When a vacuum gate valve shuts, its two gate plates must halt in line with the port while their carrier drives on and spreads them. The stop sits under a wall 103 mm above the port axis, on two M4 threads 16 mm either side of the centreline and 5 mm behind the body's mid-plane, and meets the plates' 18.5 mm wide flats 85.5 mm above the axis; they arrive lying 1.1 to 7.4 mm in front of the mid-plane and 13.1 to 17.6 mm behind it, then each slides 1.9 mm outward under load. A stall at 7 bar presses both plates up with 1 kN together, there is no grease, the surroundings are 1e-8 mbar with bakes at 150 °C, the screws are reached from below, and 300 stops are made a year.

The plates slide across this stop under load, dry and in vacuum, where steel on steel could gall. PEEK slides without grease and stands the bake. At 300 a year it is milled from stock, since a mould wouldn't pay.

The block is 46 × 26 × 17.5 mm; the height is the distance from wall to plates. Its 26 mm depth still gives the rear plate 3 mm of contact when fully spread. Half of 1 kN on 18.5 × 3 mm is 9 MPa, which is low for PEEK.

The screws sit either side of the flats. Their 10 mm counterbores start 11 mm from the centreline, 1.7 mm beyond the flats' edges, and are 7.5 mm deep, so the heads stay below the landing face.

Under each counterbore 10 mm of PEEK remains, with a 6.2 mm hole for a steel sleeve of the same length. The screw tightens on steel, not on plastic that creeps.

The part in FreeCAD (millimetres):

```python
"""End stop, drawn upside down: z = 0 is the face against the wall and z points down to the plates; y = 0 lies 5 mm behind the body's mid-plane."""

import FreeCAD as App
import Part
from FreeCAD import Vector

BODY_W = 230
BODY_H = 475
TOP_T = 12
BONNET_T = 8
BONNET_BOLT = 8
BODY_Z = BONNET_BOLT + 2 * BONNET_T
TOP_Z = BODY_Z + BODY_H
PORT_Z = TOP_Z - BODY_W / 2
PLATE_FLAT = 85.5
BAKE_PLAY = 0.2  # room for PEEK to grow at 150 C
STOP_W, STOP_T, STOP_H = 46, 26, TOP_Z - TOP_T - PORT_Z - PLATE_FLAT
STOP_SCREWS = [(-16, 0), (16, 0)]
STOP_SLEEVE, STOP_WASHER = (4.3, 6, 10), (4.3, 9, 0.8)  # the screws tighten on steel, not on the PEEK

p = Part.makeBox(STOP_W, STOP_T, STOP_H, Vector(-STOP_W / 2, -STOP_T / 2, 0))
for x, y in STOP_SCREWS:
    p = p.cut(Part.makeCylinder((STOP_SLEEVE[1] + BAKE_PLAY) / 2, STOP_H + 2, Vector(x, y, -1)))
    p = p.cut(Part.makeCylinder((STOP_WASHER[1] + 1) / 2, STOP_H, Vector(x, y, STOP_SLEEVE[2])))

result = p
Part.show(result)
```
